This plate is the deck of a small ducted drone. Datum: rotor centre, plate underside, nose toward -y, mm.

- Motors hang below at (±46.3, ±46.3), each on four M2 screws on a 12 circle, set along x and y. A 3.8 screw head on each axis must be reached from above.
- Nylon guard, which swells in damp: M2 threads at (±29, 0), (0, -30), (0, 77.5); horns at x ±32.6, y ±8.
- Other M2 screws: (±18.03, 0), (0, ±18.03), (0, 60.5), (0, -39.8).
- Strap anchors: countersunk M2 from below, flush, at (±23.8, 2.8) and (±23.8, 23.2).
- Battery plug and clamp, 15.5 x 11.1, pass through at (0, 69).
- Antenna holder at (0, 85): neck 5.4 across, 3.15 long.

Each motor lifts 5.8 N; the battery presses 8 N. Block little air. We stock no carbon sheet. 1,500 a year.

The plate must be light, flat and stiff, with many holes and little area over the ducts. That suits routed sheet. Without carbon, I take 3 mm phenolic laminate: it fits the antenna holder's 3.15 mm neck and leaves 1.85 mm above the 1.15 mm countersinks.

Each arm is a pair of struts round a triangular window, which lets air through. The rear windows are smaller, because an anchor screw passes through the strut there. Lobes of 3 mm radius leave 1.9 mm round each 2.2 mm motor hole. A 5 mm hole on each motor axis passes the key and the 3.8 mm screw head.

Holes to the guard are 2.6 mm, so the nylon can move 0.3 mm either way at each screw. The plug's opening is 16.2 x 11.5 mm. The ears stop at x ±32.3, just inside the horns. The top edges have a 0.35 mm chamfer.

Phenolic flexes far more than carbon, so the arms must be tested at 5.8 N.

CAD program (CadQuery, mm):

```python
"""Main plate."""

import math
import cadquery as cq

WHEELBASE = 131
ARM = WHEELBASE / 2 / math.sqrt(2)  # each rotor's distance from the centre planes
ROTORS = [(-ARM, ARM), (-ARM, -ARM), (ARM, -ARM), (ARM, ARM)]  # rear right, front right, front left, rear left
PLATE_T = 3
M2_CLEAR = 2.2
M2_SINK = 4.5
M2_WIDE = 2.6  # ISO 273 coarse, where a plate meets the guard: nylon swells with the weather
SIDE_SCREW_X = 29
XT60_Y, CLAMP_SCREW = 69, 8.5
TOP_SCREWS_Y = (-30, XT60_Y + CLAMP_SCREW)
MOTOR_PCD, LOBE_R, MOTOR_RELIEF_D, PLATE_CHAMFER = 12, 3, 5, 0.35
STACK = 25.5 / math.sqrt(2)  # the 25.5 mm board pattern, turned by 45 degrees
STACK_HOLES = [(STACK, 0), (0, STACK), (-STACK, 0), (0, -STACK)]
MOUNT_SCREW_Y, EAR_X, PAD_REACH = -39.8, 32.3, 8
PLATE_NOSE = [(0, -45.2, 4), (7, -38.4, 5), (15, -38.2, 14)]  # x, y, corner radius
PLATE_WAIST = [(17.6, -11.6, 2.2), (27, -5.8, 12), (EAR_X, -3.9, 1.5)]
REAR_WAIST = [(19.6, 10.4, 2.2)]
PLATE_TAIL = [(15, 38.2, 6), (7, 39, 4), (7, 56, 6), (11, 62, 4), (11, 78, 4), (3.5, 90.5, 3.5)]
ARM_WINDOW = [(41, -42.6, 1.2), (19, -23.2, 4), (7.5, -28, 1.5)]
REAR_WINDOW = [(31, 38.2, 1.2), (14, 25.3, 4), (7.5, 28, 1.5)]  # smaller, so that the strut is wide where the strap anchor's screw goes through it
ANCHOR_X = 23.8
ANCHOR_L = 26
ANCHOR_SCREW_INSET = 2.8  # from each end of a strap anchor to its screw
ANCHOR_SCREWS_Y = (ANCHOR_SCREW_INSET, ANCHOR_L - ANCHOR_SCREW_INSET)
XT60_W = 15.5
XT60_T = 8.1
CLAMP_WALL = 1.4
CLAMP_PLAY = 0.1
ANTENNA_Y = 85
HOLDER_HOLE_D = 5.4


def polar(r, angle, x=0, y=0):
    return x + r * math.cos(math.radians(angle)), y + r * math.sin(math.radians(angle))


def flip(points, sx, sy):
    return [(sx * x, sy * y, *r) for x, y, *r in points]


def polygon(points):
    """A plate through the points; a third number in a point rounds that corner."""
    body = cq.Workplane("XY").polyline([point[:2] for point in points]).close().extrude(PLATE_T)
    for x, y, *radius in points:
        if radius:
            body = body.edges(cq.selectors.NearestToPointSelector((x, y, PLATE_T / 2))).fillet(radius[0])
    return body


def rounded(body, radius):
    """A plate with the sharp corners of its outline rounded."""
    sides = body.faces("not |Z").vals()

    def sharp(edge):
        normals = [face.normalAt(edge.Center()) for face in sides if face.distance(edge) < 1e-5]
        return abs(normals[0].dot(normals[-1])) < 0.999

    return body.edges("|Z").filter(sharp).fillet(radius)


MOTOR_HOLES = [polar(MOTOR_PCD / 2, angle, x, y) for x, y in ROTORS for angle in range(0, 360, 90)]
ANCHOR_HOLES = [(s * ANCHOR_X, y) for s in (1, -1) for y in ANCHOR_SCREWS_Y]
SIDE_HOLES = [(SIDE_SCREW_X, 0), (-SIDE_SCREW_X, 0)]
TOP_HOLES = SIDE_HOLES + [(0, y) for y in TOP_SCREWS_Y]
CLAMP_HOLES = [(0, XT60_Y + s * CLAMP_SCREW) for s in (-1, 1)]
PLATE_HOLES = MOTOR_HOLES + ANCHOR_HOLES + STACK_HOLES + CLAMP_HOLES[:1] + [(0, MOUNT_SCREW_Y)]


def plate_blank():
    """Four braced arms with lobed motor pads, two ears, a nose and a tail."""
    pad = [(ARM - 5, -ARM - 3.6), (ARM, -ARM - PAD_REACH), (ARM + PAD_REACH, -ARM), (ARM, -ARM + PAD_REACH)]
    half = PLATE_NOSE[1:] + pad + PLATE_WAIST + flip(PLATE_WAIST[1:], 1, -1)[::-1] + REAR_WAIST + flip(pad, 1, -1)[::-1] + PLATE_TAIL
    lobes = cq.Workplane("XY").pushPoints(MOTOR_HOLES).circle(LOBE_R).extrude(PLATE_T)
    blank = rounded(polygon(PLATE_NOSE[:1] + half + flip(half, -1, 1)[::-1]).union(lobes), 1.6)
    for window in (ARM_WINDOW, REAR_WINDOW):
        for s in (1, -1):
            blank = blank.cut(polygon(flip(window, s, 1)))
    xt60_slot = (
        cq.Workplane("XY")
        .center(0, XT60_Y)
        .rect(XT60_W + 0.7, XT60_T + 2 * (CLAMP_PLAY + CLAMP_WALL) + 0.4)
        .extrude(PLATE_T)
        .edges("|Z")
        .fillet(1.2)
    )
    return blank.cut(xt60_slot)


sink = cq.Solid.makeCone(M2_SINK / 2, M2_CLEAR / 2, (M2_SINK - M2_CLEAR) / 2)

plate = (
    plate_blank()
    .faces(">Z")
    .edges()
    .chamfer(PLATE_CHAMFER)
    .faces(">Z")
    .workplane(origin=(0, 0, PLATE_T))
    .pushPoints(PLATE_HOLES)
    .hole(M2_CLEAR)
    .pushPoints(TOP_HOLES)
    .hole(M2_WIDE)
    .pushPoints(ROTORS)
    .hole(MOTOR_RELIEF_D)
    .pushPoints([(0, ANTENNA_Y)])
    .hole(HOLDER_HOLE_D)
    .cut(cq.Workplane("XY").pushPoints(ANCHOR_HOLES).eachpoint(lambda loc: sink.moved(loc)))
)

result = plate
```
